Stair sensors in a floor robot look down through openings of 23.5 x 10.5 mm in its chassis, and each needs a cover that lets 940 nm light pass and keeps dust and splashes out. Two posts, 30.6 mm apart with tops 21.5 mm above the floor, take ST2.2 screws beside the opening, whose flat rim is level with them and free for 0.6 mm along the sides and 1.6 mm at the ends; a circuit board, 37 x 10 mm, is held by the same screws on top of the cover, and its two 3 mm lamps, 7.2 mm each side of the middle, hang 6.3 mm below it inside a black insert. The cover must stay at least 11.5 mm above the floor, out of reach of door bars; three robots' worth is nine pieces, a year's worth 300,000.

The cover has to be a window, a dust seal and a holder at once. Smoked polycarbonate passes infrared, dims daylight and hides the electronics, and it takes knocks from grit. Injection moulding gives a clean optical floor.

It is a cup, 23 x 10 mm outside, that hangs in the opening with 0.25 mm of room all round. Two ears, 1.5 mm thick, rest on the posts, and the screws that hold the board hold them too, so the window needs none of its own.

The ears alone would cover only 5.4 mm of the gap at each end, and leave the rest open to dust and splashes. So the cup has a flange all round, 25 x 11.5 mm with 2.5 mm corners, level with the ears and as thick, which laps the opening's rim by 0.5 mm along the sides and 0.75 mm at the ends. Along the sides that leaves 0.1 mm of the free rim, as much as the cover can shift on its screws.

The cup reaches 8.5 mm below the posts' tops. Its face is then 13 mm above the floor, 1.5 mm more than asked. Below the flange the walls are 1.2 mm and the floor 1.3 mm, near enough alike to cool without sink marks in the light's path. Inside, it is 8.7 mm deep from the board, which holds the lamps and their insert.

CAD program (CadQuery, mm):

```python
"""Cliff window. A dark cup that hangs in the chassis by two ears; z = 0 under the ears."""

import cadquery as cq

DRAFT = 0.6  # on deep walls and ribs
CLEAR_22 = 2.4
CLIFF_SIZE = (23, 10)
CLIFF_FLANGE = (25, 11.5)
CLIFF_EAR = 1.5
CLIFF_PITCH = 30.6
CLIFF_WALL = 1.2
CLIFF_DEPTH = 7.2


def centred(w, h, r):
    return cq.Sketch().rect(w, h).vertices().fillet(r)


CLIFF_HOLES = [(way * CLIFF_PITCH / 2, 0) for way in (-1, 1)]

cup = (
    cq.Workplane("XY", origin=(0, 0, CLIFF_EAR))
    .placeSketch(centred(*CLIFF_SIZE, 2))
    .extrude(-8.5 - CLIFF_EAR, taper=DRAFT)
)
ears = cq.Workplane("XY").slot2D(CLIFF_PITCH + 5.4, 5.4).extrude(CLIFF_EAR)
# laps the opening's rim, against dust and splashes
flange = cq.Workplane("XY").placeSketch(centred(*CLIFF_FLANGE, 2.5)).extrude(CLIFF_EAR)

cliff_room = (
    cq.Workplane("XY", origin=(0, 0, CLIFF_EAR))
    .placeSketch(centred(*(size - 2 * CLIFF_WALL for size in CLIFF_SIZE), 0.8))
    .extrude(-CLIFF_DEPTH - CLIFF_EAR, taper=DRAFT)
)
# room for the vestige of the black insert's gate
gate = (
    cq.Workplane("XY", origin=(0, 0, -CLIFF_DEPTH))
    .circle(2.8 / 2)
    .extrude(-0.5, taper=30)
)
holes = cq.Workplane("XY").pushPoints(CLIFF_HOLES).circle(CLEAR_22 / 2).extrude(CLIFF_EAR)

window = cup.union(ears).union(flange).cut(cliff_room).cut(gate).cut(holes)

result = window
```
